This link joins a small robot's shoulder and elbow gears. Datum: shoulder axis, base roof z = 0; elbow axis at x = −200.
- Shoulder gear, from below: body 72 up to z = 13; output 58, face z = 16; eight M6 on 32, first on x; 4 mm dowel, 6 high, at radius 22.5, 157.5°.
- Elbow gear, from above: body 63 down to z = 25; output 49, face z = 22; six M5 on 27, first on x; like dowel at (−200, −19).
- Forearm underside: z = 42.
- Transport: an M5 thread in the link's top at (−55, 0), 8 deep.
- Shoulder stops: 10 mm heads at (97.3, ±28.5), z 1.6 to 7.6, met by the flanks at ±133°.
- Elbow stop: 22 mm buffer on the forearm, 109.2 from the elbow axis, z 30 to 42, met at ±148.3°.
- Load: 250 N upward, 400 from the shoulder; torques 96 and 44 N m.
- 1,000 a year.

The two stop angles fix the flanks: they must run 48 mm from the shoulder axis and 45 mm from the elbow axis. The outline is therefore two end rounds of those radii and their tangents.

The link is 35 mm thick and starts 2 mm over the roof. That leaves 5 mm under the forearm, and past the arm's 0.5 mm chamfers and the screw heads' 0.6 mm the flanks meet the stops over 4.5 and 6.5 mm.

It is milled from 6061-T6 plate, the underside first. Two pockets from below leave a 7 mm skin and side walls of 8.4 to 9.3 mm. At the first pocket the push gives 250 x 0.336 = 84 N m, about 16 MPa.

Each gear sits in a recess 2 mm wider than its body and is centred by a 2 mm deep pilot. Its screws come from the other side, sunk into floors 21 and 20 mm thick. The dowels only set the angle, so they stand in slots of 5 x 4.02 that point at the pilots.

The part in CadQuery (millimetres):

```python
"""Inner arm. Here z = 0 is its underside, 2 mm over the base roof."""

from math import acos, atan2, cos, degrees, radians, sin, tan
import cadquery as cq

LINK_1 = 200
PITCH = {3: 0.5, 4: 0.7, 5: 0.8, 6: 1.0}
CLEAR = {3: 3.4, 4: 4.5, 5: 5.5, 6: 6.6, 8: 9.0}
DRILL_POINT = 140
LEAD_IN = 0.5
EDGE_BREAK = 0.3  # on the cut edges that a hand meets
DOWEL_D = 4
DOWEL_HOLE = 6.3
REAM_STOCK = 0.2
DOWEL_SLOT = (5, DOWEL_D + 0.02)  # a dowel that only clocks its piece stands in a slot, which points at the pilot or dowel that centres it


def polar(r, angle, centre=(0, 0)):
    return (centre[0] + r * cos(radians(angle)), centre[1] + r * sin(radians(angle)))


def ring(d, count, start=0):
    return [polar(d / 2, start + 360 * k / count) for k in range(count)]


BASE_H = 159
FLANGE_H = 12
SEAT_H = 17
GEAR_FLANGE = 10
OUTPUT_PILOT = 2
J1_GEAR = dict(body=72, output=58, face=55, out_holes=ring(32, 8), dowel=polar(22.5, 157.5))
J2_GEAR = dict(body=63, output=49, face=54, out_holes=ring(27, 6), dowel=polar(19, 90))
J1_MOTOR_Z = BASE_H - FLANGE_H - GEAR_FLANGE - SEAT_H
ARM_Z, ARM_T, ARM_R1, ARM_R2, GEAR_GAP = 161, 35, 48, 45, 2
ARM_POCKETS, ARM_SKIN = [(-108, -64, -38, 38, 10), (-160, -114, -37, 37, 10)], 7  # x0, x1, y0, y1, corner radius
J1_SINK, J2_SINK, TRANSPORT_HOLE, TRANSPORT_THREAD = (10.5, 6.5), (9.5, 9), (-55, 0), 8
ARM_J1_FACE = J1_MOTOR_Z + J1_GEAR["face"] - ARM_Z
ARM_J2_HOLES = [(x - LINK_1, y) for x, y in J2_GEAR["out_holes"]]
ARM_J2_DOWEL = (J2_GEAR["dowel"][0] - LINK_1, -J2_GEAR["dowel"][1])
ARM_SLOTS = [(J1_GEAR["dowel"], (0, 0)), (ARM_J2_DOWEL, (-LINK_1, 0))]  # each dowel, and the pilot that its slot points at
DECK_Z = 235
ARM_J2_FACE = DECK_Z - J2_GEAR["face"] - ARM_Z


def turned(half_section):
    """A half section (radius, z) revolved about Z."""
    return cq.Workplane("XZ").polyline(half_section).close().revolve(360, (0, 0, 0), (0, 1, 0))


def drilled_depth(d, depth):
    return depth + 3 * PITCH[d]


def tapped(d, depth):
    """A blind tapped hole below z = 0, with its tap drill's run-out and point."""
    core, end = (d - PITCH[d]) / 2, drilled_depth(d, depth)
    return turned([(0, 0), (d / 2, 0), (d / 2, -depth), (core, -depth), (core, -end), (0, -end - core / tan(radians(DRILL_POINT / 2)))])


def bored(d, depth, lead_in, up=True):
    """A flat-bottomed hole below z = 0, or above it if its mouth looks down."""
    hole = turned([(0, 0), (d / 2 + lead_in, 0), (d / 2, -lead_in), (d / 2, -depth), (0, -depth)])
    return hole if up else hole.rotate((0, 0, 0), (1, 0, 0), 180)


def placed(tool, z, points):
    """Copies of a tool at height z."""
    return cq.Workplane("XY", origin=(0, 0, z)).pushPoints(points).eachpoint(lambda loc: tool.val().moved(loc), True)


def through(d, points):
    return cq.Workplane("XY").pushPoints(points).circle(d / 2).extrude(ARM_T)


# The outline of a string drawn round the two ends
tangent = 180 - degrees(acos((ARM_R1 - ARM_R2) / LINK_1))
arm = (
    cq.Workplane("XY")
    .moveTo(*polar(ARM_R1, -tangent))
    .threePointArc((ARM_R1, 0), polar(ARM_R1, tangent))
    .lineTo(*polar(ARM_R2, tangent, (-LINK_1, 0)))
    .threePointArc((-LINK_1 - ARM_R2, 0), polar(ARM_R2, -tangent, (-LINK_1, 0)))
    .close()
    .extrude(ARM_T)
    .faces("|Z")
    .edges()
    .chamfer(LEAD_IN)
)
for x0, x1, y0, y1, r in ARM_POCKETS:
    pocket = cq.Workplane("XY").box(x1 - x0, y1 - y0, ARM_T - ARM_SKIN, centered=False).edges("|Z").fillet(r)
    arm = arm.cut(pocket.translate((x0, y0, 0)))
rims = [edge for rim in arm.faces("<Z").val().innerWires() for edge in rim.Edges()]
arm = arm.newObject(rims).chamfer(EDGE_BREAK)

# J1: the gear enters from below, and is screwed from above
arm = (
    arm.cut(bored(J1_GEAR["body"] + GEAR_GAP, ARM_J1_FACE - OUTPUT_PILOT, LEAD_IN, up=False))
    .cut(bored(J1_GEAR["output"], OUTPUT_PILOT, LEAD_IN, up=False).translate((0, 0, ARM_J1_FACE - OUTPUT_PILOT)))
    .cut(placed(bored(*J1_SINK, EDGE_BREAK), ARM_T, J1_GEAR["out_holes"]))
    .cut(through(CLEAR[6], J1_GEAR["out_holes"]))
)

# J2: the gear enters from above, and is screwed from below
arm = (
    arm.cut(bored(J2_GEAR["body"] + GEAR_GAP, ARM_T - ARM_J2_FACE - OUTPUT_PILOT, LEAD_IN).translate((-LINK_1, 0, ARM_T)))
    .cut(bored(J2_GEAR["output"], OUTPUT_PILOT, LEAD_IN).translate((-LINK_1, 0, ARM_J2_FACE + OUTPUT_PILOT)))
    .cut(placed(bored(*J2_SINK, EDGE_BREAK, up=False), 0, ARM_J2_HOLES))
    .cut(through(CLEAR[5], ARM_J2_HOLES))
)

# Each gear's dowel clocks the arm by the flanks of a slot, which is drilled through
arm = arm.cut(through(DOWEL_D - REAM_STOCK, [J1_GEAR["dowel"], ARM_J2_DOWEL]))
for (at, toward), z, side in zip(ARM_SLOTS, (ARM_J1_FACE, ARM_J2_FACE), (1, -1)):
    angle = degrees(atan2(toward[1] - at[1], toward[0] - at[0]))
    arm = arm.cut(cq.Workplane("XY", origin=(*at, z)).slot2D(*DOWEL_SLOT, angle).extrude(side * DOWEL_HOLE))

arm = arm.cut(tapped(5, TRANSPORT_THREAD).translate((*TRANSPORT_HOLE, ARM_T)))

result = arm
```
